Welding current enters and leaves the feeder's steel case through two brass panel sockets. Each needs a piece that holds it in the case wall and keeps it off the metal; 600 a year.

From the socket's axis: the wall is 2 mm sheet with a round opening of 40, and has M4 threads 29 above and 29 below. The socket has an M20 × 1.5 thread. Its shoulder, 28 or 32 across depending on the socket, bears from outside, and a thin nut, 30 across flats, from inside; the nut sits within the opening.

It carries 350 A at up to 80 V, and the brass may reach about 110 °C. The clamping must stay tight at that heat. Metal dust settles on everything here.

At 110 °C under a clamped nut, a thermoplastic such as acetal would creep and the socket would work loose. Phenolic laminate stays hard there and insulates, so I use that, 5 thick.

The piece lies on the outside of the wall. Its round middle is 44 across and overlaps the 40 opening by 2 all round. Two ears narrow to a radius of 7 at the M4 screws. The hole is 20.5 for the M20 thread, which leaves 0.25 of play a side. Inside, the nut's corners are 34.6 across and, when centred, keep 2.7 of air to the sheet. Outside, about 9 mm of clean surface lies between the wider shoulder and a screw's head, a long way for dust to bridge at 80 V.

A laser would char the cut edges, and char conducts. So the flanges are milled from sheet that is taped down, many at a time. The outline has no sharp inside corners, so one small cutter does it all.

The part in FreeCAD (millimetres):

```python
"""Socket flange."""

import math
import FreeCAD as App
import Part
from FreeCAD import Vector

CLEAR = {3: 3.4, 4: 4.5, 5: 5.5, 6: 6.6, 8: 9, 10: 11, 12: 13, 14: 15.5}


def polar(radius, angle):
    return Vector(radius * math.cos(math.radians(angle)), radius * math.sin(math.radians(angle)), 0)


def double_teardrop(big, small, span):
    """Round a circle at the origin and a smaller one on +y and on -y."""
    normal = math.degrees(math.acos((big - small) / span))
    arcs = [[Vector(0, y, 0) + polar(r, angle) for angle in angles]
            for y, r, angles in ((0, big, (normal - 90, 0, 90 - normal)),
                                 (span, small, (90 - normal, 90, 90 + normal)),
                                 (0, big, (90 + normal, 180, 270 - normal)),
                                 (-span, small, (270 - normal, 270, 270 + normal)))]
    edges = []
    for a, b in zip(arcs, arcs[1:] + arcs[:1]):
        edges.append(Part.Arc(*a).toShape())
        edges.append(Part.LineSegment(a[2], b[0]).toShape())
    return Part.Face(Part.Wire(edges))


PORT_D, PORT_T, PORT_PITCH, PORT_PLAY = 40, 5, 58, 0.25
STUD_THREAD = 20
thread = STUD_THREAD

part = double_teardrop(PORT_D / 2 + 2, 7, PORT_PITCH / 2).extrude(Vector(0, 0, PORT_T))
holes = [Part.makeCylinder(thread / 2 + PORT_PLAY, PORT_T + 2, Vector(0, 0, -1))]
for angle in (90, 270):
    holes.append(Part.makeCylinder(CLEAR[4] / 2, PORT_T + 2, polar(PORT_PITCH / 2, angle) - Vector(0, 0, 1)))

result = part.cut(holes)
Part.show(result)
```
